Engine air, 0.165 m³/s, comes down the tail of a survey boat's mast and must pass into an upright round tube in the hull, 160 mm outside and 156 mm inside. The mast's underside is 105 mm above the tube's edge, and a floor lies 20 mm below that edge. The mast's opening runs from 79 mm ahead of the tube's axis to 119 mm behind it; it is about 131 mm wide in front and narrows to a round tail 28 mm across. It is bounded by an 8 mm shell and, in front, a 10 mm wall, both of ASA. The part stays with the mast, which is lowered onto the boat and sometimes lifted off. Salt air, cool, inside; outside, the part stands in the warm air that a second fan blows out of the bay of the 28 kW diesel. Ten a year.

The shape changes from a blunt wedge to a circle, off centre, within 105 mm. Formed sheet would need a tool and a seam, so at ten a year I print it in PETG, standing on its flat upper edge.

The inside starts exactly at the mast's opening, about 159 cm², and ends at the tube's bore, 191 cm², so nowhere does it choke the air. The wall is 6 at both ends of the transition. That makes the upper rim a 6 wide glue face, which fits under the 8 shell and the 10 wall.

Below, a socket 20 deep slips over the tube as the mast comes down, and covers 18 of it. It has 1 of play all round, and a mast on a crane doesn't land as exactly as that. With a square mouth, more than 1 off, the socket's 3 thick lip would come down on the tube's edge with the mast's weight. So the lowest 8 of the socket flare out at 45°, with the wall kept at 3. It catches the tube up to 9 off, and 10 of the close fit remains. At 45° the flare also prints without support. The gap is π x 161 x 1 = 506 mm², about 3 % of the passage. What leaks in is warm: the diesel gives its bay some 4 kW, which heats the air by 4000 / (0.165 x 1.2 x 1005) = 20 K. The leak then warms the engine's air by about 0.03 x 20 = 0.6 K, and I accept that leak. On a day of 35 °C the PETG meets about 55 °C, and it softens near 80. The socket ends 2 above the floor, so the mast never rests on it.

The model, in CadQuery:

```python
"""Air duct. Its zero lies on the tube's axis at the socket's lower edge, 18 under the tube's edge and 2 over the floor; x runs aft, z up. The constants are places in the boat."""

import math
import cadquery as cq

BOND = 0.12
PLATFORM_TOP = 2600
MAST = ((2770, 3280, 970, 210, 45, 22), (4720, 3315, 860, 182, 45, 22))  # z, leading edge, chord, thickness, nose and tail radius
MAST_WALL = 8
MAST_BASE = 2725
MAST_SHELF = 10
DUCT_WALL = (4046, 2.2, MAST_SHELF, 4560)
DUCT, DUCT_X, ELBOW_TOP = (160, 2), 4125, 2620  # the round tube in the hull, an elbow that leads the air on to the engine bay: outside size and wall, x of its axis, height of its edge
DUCT_SHELL, DUCT_PLAY = 3, 1  # the wall of this duct's socket, and the play with which that slips over the elbow
DUCT_FLARE = 8  # the socket's lowest part flares out at 45°, to catch the elbow as the mast comes down


def root(error, low, high):
    """Where error changes its sign between low and high."""
    rising = error(high) > error(low)
    for _ in range(40):
        middle = (low + high) / 2
        low, high = (low, middle) if (error(middle) > 0) == rising else (middle, high)
    return (low + high) / 2


def port(point):
    return (point[0], -point[1])


def foil_flank(chord, thickness, nose, tail):
    """Centre and radius of the arc that forms the starboard flank of a foil, between its round nose and tail."""

    def centre(radius):
        span = chord - tail - nose
        along = ((radius - nose) ** 2 - (radius - tail) ** 2 + span**2) / (2 * span)
        return cq.Vector(nose + along, -math.sqrt((radius - nose) ** 2 - along**2))

    radius = root(lambda r: r + centre(r).y - thickness / 2, chord * 0.7, chord * 10)
    return centre(radius), radius


def between(low, high, z):
    """The row at height z between two rows that start with their heights."""
    share = (z - low[0]) / (high[0] - low[0])
    return [a + (b - a) * share for a, b in zip(low[1:], high[1:])]


DUCT_FOOT = PLATFORM_TOP + 2 * DUCT_PLAY
DUCT_STEP = ELBOW_TOP + 2 * DUCT_PLAY


def duct_mouth(grow):
    """The room behind the wall at the mast's base, grown all round: the starboard flank's start, middle and end, and the tip of the tail."""
    edge, chord, thickness, nose, tail = between(*MAST, MAST_BASE)
    centre, radius = foil_flank(chord, thickness, nose, tail)
    radius += grow - MAST_WALL
    wall = DUCT_WALL[0] - grow - edge
    fore = cq.Vector(wall, centre.y + math.sqrt(radius**2 - (wall - centre.x) ** 2))
    aft = centre + (cq.Vector(chord - tail, 0) - centre).normalized() * radius
    crest = centre + ((fore + aft) * 0.5 - centre).normalized() * radius
    tip = cq.Vector(chord + grow - MAST_WALL, 0)
    return [(point.x + edge - DUCT_X, point.y) for point in (fore, crest, aft, tip)]


def duct_body(grow):
    """From the elbow's bore up to the mouth; each side of the mouth runs into an arc of that circle."""
    foot, top, radius = DUCT_STEP - DUCT_FOOT, MAST_BASE - BOND - DUCT_FOOT, DUCT[0] / 2 - DUCT[1] + grow
    fore, crest, aft, tip = duct_mouth(grow)

    def on_circle(angle):
        return (radius * math.cos(math.radians(angle)), radius * math.sin(math.radians(angle)))

    return (
        cq.Workplane("XY", origin=(0, 0, foot))
        .moveTo(*on_circle(-135))
        .threePointArc(on_circle(-75), on_circle(-15))
        .threePointArc(on_circle(0), on_circle(15))
        .threePointArc(on_circle(75), on_circle(135))
        .threePointArc(on_circle(180), on_circle(225))
        .close()
        .workplane(offset=top - foot)
        .moveTo(*port(fore))
        .threePointArc(port(crest), port(aft))
        .threePointArc(tip, aft)
        .threePointArc(crest, fore)
        .close()
        .loft(ruled=True)
    )


def socket(radius, flare):
    """A round plug as deep as the socket, that widens at 45° to the radius flare at its foot."""
    return (
        cq.Workplane("XZ")
        .polyline([(0, 0), (flare, 0), (radius, flare - radius), (radius, depth), (0, depth)])
        .close()
        .revolve(360, (0, 0, 0), (0, 1, 0))
    )


# The socket's depth, and the radius of its flared mouth inside and outside
depth, mouth = DUCT_STEP - DUCT_FOOT, DUCT[0] / 2 + DUCT_PLAY + DUCT_FLARE
rim = mouth + DUCT_SHELL * math.sqrt(2)

duct = (
    duct_body(DUCT[1] + DUCT_PLAY + DUCT_SHELL)
    .union(socket(DUCT[0] / 2 + DUCT_PLAY + DUCT_SHELL, rim))
    .cut(socket(DUCT[0] / 2 + DUCT_PLAY, mouth))
    .cut(duct_body(0))
)

result = duct
```
